A guide rod, 10 mm thick, dips out of the underside of a helium compressor-fed drive housing on each stroke, and this cap encloses it gas-tight. Taking the housing's flat underside as datum, the rod's end comes 20 mm below it. The opening above is 22 mm across and 4 mm deep, with a counterbore for an O-ring at its mouth, 27.4 mm across and 1.5 mm deep. A 2.5 mm breather hole from the crankcase ends in the opening's floor, 8.5 mm off the axis, and must stay clear. The recesses of other screws begin 36.5 mm from the axis. The cap sees up to 22 bar, with a factor of 2 on yield, and the room's air outside; it comes off so that the rod can be fitted. Annual quantity: 300.

The cap is a small pressure vessel, turned from 6061-T6 bar to match the aluminium housing, then drilled and painted with its seat masked.

Its bore is 14 mm wide, 2 mm clear of the rod all round, and ends 21 mm below the housing, 1 mm beyond the rod's lowest point. Walls and floor are 3 mm. At 22 bar the wall sees 2.2 x 7 / 3 = 5 MPa and the floor about 1.24 x 2.2 x 7² / 3² = 15 MPa, against a yield of about 276.

A 21.9 mm spigot centres the cap and backs the O-ring from inside. It is only 2.5 mm high in a 4 mm opening. The 1.5 mm left above it joins the breather to the bore, so the rod doesn't compress trapped gas.

The flange is 44 mm across and 5 mm thick, with four M4 screws on a 35 mm circle, outside the O-ring and clear of the 20 mm barrel. Pressure pulls each with 2.2 x 590 mm² / 4 = 324 N, or 37 MPa in the thread.

CAD program (FreeCAD, mm):

```python
"""Tail cap."""

import FreeCAD as App
import Part
from FreeCAD import Vector

SLIP = 0.1  # play of the spigot in its opening, on the diameter
TAIL_SPIGOT, TAIL_FLANGE, TAIL_T, TAIL_D, TAIL_L, TAIL_BORE, TAIL_PCD = 22, 44, 5, 20, 24, 14, 35
TAIL_IN = 2.5


def boss(d, low, high):
    return Part.makeCylinder(d / 2, high - low, Vector(0, 0, low))


def rim(body, d, z):
    return [e for e in body.Edges
            if isinstance(e.Curve, Part.Circle)
            and abs(e.Curve.Radius - d / 2) < 0.01
            and (e.Curve.Center - Vector(0, 0, z)).Length < 0.01]


def ease(body, size, *rims):
    """Chamfers the rims (diameter, z)."""
    return body.makeChamfer(size, [e for d, z in rims for e in rim(body, d, z)])


cap = boss(TAIL_FLANGE, -TAIL_T, 0).multiFuse([
    boss(TAIL_D, -TAIL_L, 0),
    boss(TAIL_SPIGOT - SLIP, 0, TAIL_IN),
]).removeSplitter()
cap = cap.cut(boss(TAIL_BORE, 3 - TAIL_L, TAIL_IN))
cap = ease(cap, 1, (TAIL_D, -TAIL_L))

hole = Part.makeCylinder(4.5 / 2, TAIL_T + 2, Vector(TAIL_PCD / 2, 0, -TAIL_T - 1))
for i in range(4):
    cap = cap.cut(hole.rotated(Vector(0, 0, 0), Vector(0, 0, 1), 45 + 90 * i))

result = cap
Part.show(result)
```
